Holds the battery pack of an indoor robot down on its base plate. The pack is drawn out to the rear for service while this part stays in place.

Datum: the plate's top, under the pack's middle; x across, y to the rear, in mm.

- Pack: 220 (x) by 130 (y) by 82 high, 4.7 kg. It must slide freely, with no more than 1 of play at the top and at each side.
- A foam pad, 40 by 12 and 3 thick, sits against the middle of the pack's front face, 72 above the plate. This part backs it and squeezes it to 2.
- A separate stop, screwed to the plate, stands against the pack's rear face at y 65. It comes off before the pack is drawn out.
- Plate: four M4 threads at x ±127, y ±33, reached from above.
- With the robot on its head or its face in a van, the pack presses with 46 N upward or forward.
- Quantity: 2,000 a year.

I make it a hat of 2 mm galvanised sheet, laser cut and folded, which needs no tooling. It's 84 mm wide, enough for two screws in each foot. Inside it leaves 0.8 mm at both sides and above the pack.

Upside down, 46 N at the middle of the 222 mm span gives at most 46 × 222 / 4 = 2,550 N·mm. The section is 84 × 2² / 6 = 56 mm³, so the stress is 46 MPa, low for this steel.

A 50 mm wide tongue runs forward from the top and folds down into a lip. Its inner face stands 2 mm before the pack, so the pad is squeezed by a third and takes up the play. The load acts 12 mm under the fold and bends the lip with only 17 MPa. The rear stays open, because the pack leaves that way. All bends have a 2 mm inside radius.

The model, in OpenSCAD:

```openscad
// Battery strap. A hat that the pack slides under, with a padded lip before it.

$fn = 96;
eps = 0.01;

M4 = 4.5;
BATTERY = [220, 130, 82];
PAD_T = 2;
STRAP_W = 84;
STRAP_T = 2;
BATTERY_PLAY = 0.8;
STRAP_SCREWS = corners(BATTERY.x / 2 + 17, STRAP_W / 2 - 9);

mid = STRAP_T / 2;
x = BATTERY.x / 2 + BATTERY_PLAY + mid;
y = BATTERY.y / 2 + PAD_T + mid;
top = BATTERY.z + BATTERY_PLAY + mid;

// Four points, x and y to each side of a middle.
function corners(x, y) = [for (i = [1, -1], j = [-1, 1]) [i * x, j * y]];

function way(a, b) = (b - a) / norm(b - a);
function left(w) = [-w.y, w.x];

// A square bend at p, from way u to way v; out is the distance to the left of the middle line.
function bend(p, u, v, radius, out) =
    let (centre = p + (v - u) * radius, r = radius - cross(u, v) * out, steps = $fn / 4)
    [for (i = [0 : steps]) let (a = 90 * i / steps) centre + r * (u * sin(a) - v * cos(a))];

// One side of a strip, with its bends.
function side(points, radius, out) =
    let (n = len(points), ways = [for (i = [0 : n - 2]) way(points[i], points[i + 1])])
    [
        points[0] + left(ways[0]) * out,
        for (i = [1 : n - 2]) each bend(points[i], ways[i - 1], ways[i], radius, out),
        points[n - 1] + left(ways[n - 2]) * out
    ];

// A strip bent square along a middle line; the inside radius is one thickness.
module folded(middle_line, width, thickness) {
    radius = thickness + thickness / 2;
    back = side(middle_line, radius, -thickness / 2);
    linear_extrude(width, center = true)
        polygon([
            each side(middle_line, radius, thickness / 2),
            for (i = [len(back) - 1 : -1 : 0]) back[i]
        ]);
}

difference() {
    union() {
        rotate([90, 0, 0])
            folded([[-x - 24, mid], [-x, mid], [-x, top], [x, top], [x, mid], [x + 24, mid]], STRAP_W, STRAP_T);
        rotate([90, 0, 90])
            folded([[-y, top - 20], [-y, top], [0, top]], 50, STRAP_T);
    }
    for (p = STRAP_SCREWS)
        translate([p.x, p.y, -eps])
            cylinder(d = M4, h = STRAP_T + 2 * eps);
}
```
